Needed: the outer tube of a closed four-pole DC motor, 2,000 a year. Positions are from its front end.

1. It joins a front housing, whose socket is 104.2 mm across and 10 mm deep, to a rear shield whose flange sits at 84 mm.
2. The shield's spigot is 96.95 mm across and 6 mm long. A 3 mm pin stands out of it radially at 81 mm and must set the shield's angle.
3. Four magnets, 95.4 mm across their outsides and 70 mm long, are glued inside. Each sends 1.2 mWb into the tube, which has to carry it to the neighbouring poles.
4. Four M5 tie rods run inside, on a 90 mm circle, and clamp the motor together.
5. The outside sees workshop dust and damp.

The tube is part of the magnetic circuit, so it has to be plain iron or mild steel; aluminium would need a second ring inside. The socket sets the outside at 104 mm. The tie rods reach out to a radius of 47.5 mm, so the bore can't be much under 95.5, which clears them by 0.25 mm and fits the magnets.

That leaves a wall of 4.25 mm. Half of each pole's flux goes each way: 0.6 mWb through 4.25 × 84 mm is 1.7 T, near the useful limit of mild steel. I therefore take nothing more off the wall than I must.

Only the last 6.5 mm are bored to 97 mm for the shield's spigot. A notch there, 3.2 mm wide and 5 deep, takes the pin, so shield and magnets line up within a fraction of a degree. The shell is turned from tube, with small chamfers at its ends to lead the parts in, and painted.

The part in build123d (millimetres):

```python
"""Motor shell."""

from math import hypot
from build123d import *

LEAD_IN = 0.5
SHELL_D, SHELL_Z = 104, (21, 105)
SHELL_BORE, SHELL_SEAT_D, SHELL_SEAT_L = 95.5, 97, 6.5  # the wall is the magnets' yoke; the seat takes the rear shield
TIMING_NOTCH = (3.2, 5)


def chamfered(profile):
    """The corners (diameter, station) of a closed profile, with its chamfers cut."""
    corners = []
    for k, (d, z, *size) in enumerate(profile):
        for other in (profile[k - 1], profile[(k + 1) % len(profile)]) if size else ():
            share = size[0] / hypot((other[0] - d) / 2, other[1] - z)
            corners.append((d + (other[0] - d) * share, z + (other[1] - z) * share))
        if not size:
            corners.append((d, z))
    return corners


def half_section(profile):
    with BuildSketch(Plane.XZ) as section:
        Polygon(*[(d / 2, z) for d, z in chamfered(profile)], align=None)
    return section.sketch


SHELL_L = SHELL_Z[1] - SHELL_Z[0]
SHELL_PROFILE = [
    (SHELL_BORE, 0, LEAD_IN), (SHELL_D, 0, LEAD_IN), (SHELL_D, SHELL_L, LEAD_IN), (SHELL_SEAT_D, SHELL_L, LEAD_IN),
    (SHELL_SEAT_D, SHELL_L - SHELL_SEAT_L), (SHELL_BORE, SHELL_L - SHELL_SEAT_L - LEAD_IN)]

with BuildPart() as shell:
    revolve(half_section(SHELL_PROFILE), Axis.Z)
    with Locations((SHELL_D / 2, 0, SHELL_L)):
        Box(10, *TIMING_NOTCH, align=(Align.CENTER, Align.CENTER, Align.MAX), mode=Mode.SUBTRACT)

result = shell.part
```
